Petrol in this drone is held by a soft bladder, and something must carry the bladder and keep any leak away from the electrics ahead of it. Measure x aft from the bladder's front end and heights from its axis, in mm.

- Bladder, full: 102 wide, 88 high, 152 long, with its neck at the aft end. It is changed by drawing it out aft.
- Front frame, x 28–31: an opening 104.2 wide, its floor 45.1 below the axis, open above.
- Rear frame, x 136–139: a closed opening 104.2 x 90.2 with 22 corner radii. The joint here must be fuel-tight.
- A wing spar crosses in front, with its rear face at x −5.
- A rear spar, a tube of 10 diameter, crosses behind at x 171, 20 below the axis.
- Leaks must run out behind the rear frame, where a drain takes them.
- Load: 1 kg of fuel at 4.5 g, 44 N.
- 12 a year.

A leak may leave only aft, so the shape is a cup: closed in front, open behind, with no seam between. Sintered nylon makes it in one piece. A folded and bonded box would put joints exactly where fuel could reach the electrics. But sintered nylon is porous, and petrol can weep through a bare wall of 0.8 mm. So before the cup is fitted, its whole inside and the rim of its mouth get a thin coat of petrol-proof epoxy, about 0.1 mm, for which the soft bladder gives way. The coat adds about 7 g.

The wall is 0.8 mm all round. Spread over the floor, 44 N is only about 0.003 MPa, and the two frames hold the cup near both ends. Outside it measures 104 x 90 mm with 22 mm corners, which leaves a 0.1 mm glue line in the rear frame's opening.

The front edges are rounded by 8 mm, so no sharp corner rubs the bladder. The mouth ends 8 mm behind the rear frame, so a leak drips off past the joint. It is as wide as the inside, so nothing there catches the bladder. The rear spar crosses 19 mm behind the mouth, so the bladder is emptied and folded to pass it.

CAD program (CadQuery, mm):

```python
"""Tank bay. A cup that carries the bladder, and leads a leak aft to the drain

Here z runs aft from the cup's front face, 0.9 ahead of the bladder's front end; x runs across and y up, from the bladder's axis.
TANK_X alone counts from the aircraft's nose.
"""

import cadquery as cq

SKIN = 0.8
TANK_X = (318, 472)
TANK = (104, 90, 22)
TANK_L = TANK_X[1] - TANK_X[0]

bay = (
    cq.Workplane("XY")
    .box(TANK[0], TANK[1], TANK_L - 6, centered=(True, True, False))
    .edges("|Z")
    .fillet(TANK[2])
    .faces("<Z")
    .edges()
    .fillet(8)
    .faces(">Z")
    .shell(-SKIN)  # the inside and the mouth's rim get 0.1 of petrol-proof epoxy, not drawn
)

result = bay
```
